This part closes the top and sides of a mains-powered laboratory pump and sheds spills; 3,000 a year are made for five years. Measured from the centre plane, the case's front and the bench, it meets the front shell 71 mm back, where a tongue 1.5 mm thick enters it by 5 mm, its outside 178.5 mm high and 90.5 mm out at the top; the steel chassis has M4 threads on both sides at 48 mm back and 16 mm up, 244 and 16, and 262 and 122, with seats 91.1, 98.2 and 96.3 mm out (on the first pair stand bosses of the front shell, which reach 98.2 mm out and let the screws through), and a rear panel 271 mm back and 146.5 mm high, whose vents reach 139 mm up and 85 mm out. Hands lift the pump by this part's lower edges with 37 N, the rest of the pump leaves it 1.0 kg, and it may be 230 mm wide.

Weight rules out folded steel: about 0.13 m² of 1.5 mm sheet weighs 0.13 × 11.8 = 1.5 kg, over the 1.0 kg allowed. In 3 mm ABS the same area weighs about 0.4 kg. The grade is flame-retardant because mains parts lie inside, and 15,000 pieces pay for the mould. The sides lean in by 1° so that the cover leaves its core.

At the front seam the edge is thinned to 1.35 mm and laps the shell's tongue with 0.15 mm of play, so water has no straight way in.

At the rear an eave 180 mm wide hangs down to 141 mm, above the vents. Its drip edge is 4.5 mm behind the panel, so drops fall clear of the slots.

The flanks reach forward to 26 mm from the front, to take the first pair of screws. All six heads sit in recesses 1.5 mm deep, which leaves 1.5 mm of wall under them. Two ridges with a channel between them shape the top.

The model, in CadQuery:

```python
"""Cover."""

from math import radians, tan
import cadquery as cq

FOOT = 6
TOP = 180
WALL = 3
DRAFT = 1
LEAN = tan(radians(DRAFT))
SEAM_Y = 71
TOP_HALF = 92
EDGE_R = 4
LAP = 5
DRIP_HALF = 90
DRIP_EDGE = (277, 141)
FLANK_HALF, FLANK_Y, FLANK_R, LEDGE_Z = 101.5, (26, 57), 14, 150
TAIL_Y, TAIL_Z, RIDGE_Y = (263, 274.5, 272), 44, (267, 258)
CHANNEL_Y, CHANNEL_Z, CHANNEL_HALF, CHANNEL_FLARE = 112, 159, (44.5, 49), 3.5
SIDE_Z, SIDE_Y, UPPER_SCREW, SCREW_SINK = 16, (48, 244), (262, 122), 1.5


def side_x(y, z):
    return TOP_HALF + (TOP - z + y - SEAM_Y) * LEAN


def flank_x(z):
    return FLANK_HALF - (z - FOOT) * LEAN


def outline(*corners):
    """The points of a symmetric polygon, anticlockwise, from the corners of its right half."""
    return [*corners, *((-x, y) for x, y in reversed(corners))]


def sketched(*corners):
    points = outline(*corners)
    return cq.Sketch().polygon([*points, points[0]])


def lofted(*levels):
    sketches = [sketch.moved(cq.Location(cq.Vector(0, 0, z))) for z, sketch in levels]
    return cq.Workplane("XY").placeSketch(*sketches).loft(ruled=True)


def lap(grow):
    """The shell's tongue under the cover's edge, over the top and down both sides, as a solid block"""
    low, high = LEDGE_Z - WALL - 20 * grow, TOP - WALL / 2 + grow
    half = lambda z: side_x(SEAM_Y, z) - WALL / 2 + grow
    return (
        cq.Workplane("XZ", origin=(0, SEAM_Y - 2, 0))
        .polyline(outline((half(low), low), (half(high), high)))
        .close()
        .extrude(-(2 + LAP + 3 * grow))
        .edges("|Y and >Z")
        .fillet(2 + grow)
    )


def flank_block(inset):
    """The cover's raised sides as one block; inset, it is open below and behind."""
    y, z = FLANK_Y[1] + inset * 0.8, LEDGE_Z - inset
    front = [(y, z), (FLANK_Y[0] + inset, FOOT)]
    if inset:
        back = [(320, FOOT), (320, z)]
    else:
        back = [(TAIL_Y[0], FOOT), (TAIL_Y[1], TAIL_Z), (TAIL_Y[2], LEDGE_Z)]
    block = (
        cq.Workplane("YZ", origin=(-110, 0, 0))
        .polyline(front + back)
        .close()
        .extrude(220)
        .edges(cq.selectors.NearestToPointSelector((0, y, z)))
        .fillet(FLANK_R - inset)
    )
    if not inset:
        block = block.edges(cq.selectors.NearestToPointSelector((0, TAIL_Y[0], FOOT))).fillet(6)
    return block


def leaning(half, y0, y1):
    """A block along y whose sides lean in by the draft from this half width at the bottom."""
    return (
        cq.Workplane("XZ", origin=(0, y0, 0))
        .polyline(outline((half + LEAN, FOOT - 1), (half - TOP * LEAN, FOOT + TOP)))
        .close()
        .extrude(y0 - y1)
    )


def cover_body(inset):
    low, high, front = LEDGE_Z - 2 * WALL, TOP - inset, SEAM_Y - 10
    rear = lambda z: RIDGE_Y[1] + (RIDGE_Y[0] - RIDGE_Y[1]) * (TOP - z) / (TOP - LEDGE_Z) - inset
    half = lambda z: side_x(SEAM_Y, z) - inset
    hood = lofted(*((z, sketched((half(z), front), (half(z), rear(z)))) for z in (low, high)))

    # The channel between the two ridges
    floor, rim = (
        sketched((CHANNEL_HALF[0] + g, CHANNEL_Y - g), (CHANNEL_HALF[1] + g, 280))
        .vertices("<Y")
        .fillet(3 + inset)
        .reset()
        for g in (inset - CHANNEL_FLARE, inset)
    )
    hood = hood.cut(lofted((CHANNEL_Z - inset, floor), (high + 1, rim)))
    crest = lambda e: e.Center().z > high - 0.1 and e.Center().y > front + 1
    tail = lambda e: e.Center().y > rear(high) and e.BoundingBox().zlen > 10
    hood = hood.edges().filter(lambda e: crest(e) or tail(e)).fillet(EDGE_R - 0.5 - inset)

    return (
        flank_block(inset)
        .intersect(leaning(FLANK_HALF - inset, 0, 330))
        .edges()
        .filter(lambda e: abs(e.Center().x) > 90 and e.Center().z > TAIL_Z and e.Center().y < 200)
        .fillet(EDGE_R - 0.5 - inset)
        .union(hood)
    )


def cover_mouth():
    """The room that the front shell takes between the cover's flanks."""
    return leaning(side_x(SEAM_Y, FOOT) + 0.2, -40, SEAM_Y)


cover = cover_body(0).cut(cover_body(WALL)).cut(cover_mouth()).cut(lap(0.15))

# An eave over the rear panel: spills drip from its edge, clear of the vents
root, (y, z) = TAIL_Y[2], DRIP_EDGE
eave = (
    cq.Workplane("YZ", origin=(-DRIP_HALF, 0, 0))
    .polyline([
        (root - 1, LEDGE_Z),
        (root - 1, LEDGE_Z - WALL),
        (root, LEDGE_Z - WALL),
        (y - 2.5, z + 3.5),
        (y - 1.5, z),
        (y, z),
        (y - 0.2, z + 5),
        (root, LEDGE_Z),
    ])
    .close()
    .extrude(2 * DRIP_HALF)
)
cover = cover.union(eave)

for y, z in ((SIDE_Y[0], SIDE_Z), (SIDE_Y[1], SIDE_Z), UPPER_SCREW):
    for s in (1, -1):
        seat = (s * (flank_x(z) - SCREW_SINK), y, z)
        cover = cover.cut(cq.Workplane("YZ", origin=seat).circle(9 / 2).extrude(s * 3))
        cover = cover.cut(cq.Workplane("YZ", origin=seat).circle(4.5 / 2).extrude(-s * 3))

result = cover
```
